- One fastener with three jobs in a sealant gun: it clamps the barrel's cap to the frame, guides the push rod and seats a spring.
- Datum: the front face of the washer under it, 44 mm outside with a 15 mm bore.
- The frame's M14 × 1.5 thread begins 3.4 mm behind the datum and is 20 mm deep.
- An 8 mm rod slides through on the same axis.
- The return spring round the rod is 11 mm outside and 9 mm inside. It is 21.5 mm long at rest and ends on a plate 41.5 mm behind the datum.
- In front, a dished plate comes down over the head. The room is 22.8 mm across and 5 mm high.
- Tightened to 15 N m, about 5.4 kN; the thrust adds up to 1,950 N.
- 50,000 a year.

The rod has to pass through the clamp, so the screw is bored 8.2 mm right through. Over its 25 mm length the bore is a long guide for the rod.

The M14 thread leaves a wall of 2 mm at its root, or 63 mm². Even if clamp and thrust simply add, the stress is 7,350 / 63 = 117 MPa, which steel C10C carries. That steel suits cold heading: the head is upset, the blank hollowed from both ends and pierced, the thread rolled and the piece zinc-plated.

The shank is 20 mm long, which puts its tip where the 21.5 mm spring begins. The tip's face runs from 8.2 to 12.4 mm across, inside a 0.8 mm chamfer, so the 11 mm spring sits fully on it. About 16 mm of thread engages.

The hexagon head is 19 mm across flats and 5 mm high. Its corners, at 21.9 mm, stay inside the room under the dished plate.

The part in OpenSCAD (millimetres):

```openscad
// Hollow screw. Clamps the rear cap to the frame, guides the rod and seats the return spring.

$fn = 96;

GUIDE_D = 8.2;
SCREW_THREAD = 14;
SCREW_L = 20;
SCREW_AF = 19;
SCREW_HEAD = 5;
CHAMFER = 0.8;
eps = 0.01;

module head() {
    cylinder(h = SCREW_HEAD, d = SCREW_AF / cos(30), $fn = 6);
}

module shank() {
    r = SCREW_THREAD / 2;
    rotate_extrude()
        polygon([
            [0, -SCREW_L],
            [r - CHAMFER, -SCREW_L],
            [r, -SCREW_L + CHAMFER],
            [r, eps],
            [0, eps]
        ]);
}

difference() {
    union() {
        head();
        shank();
    }
    translate([0, 0, -SCREW_L - eps])
        cylinder(h = SCREW_L + SCREW_HEAD + 2 * eps, d = GUIDE_D);
}
```
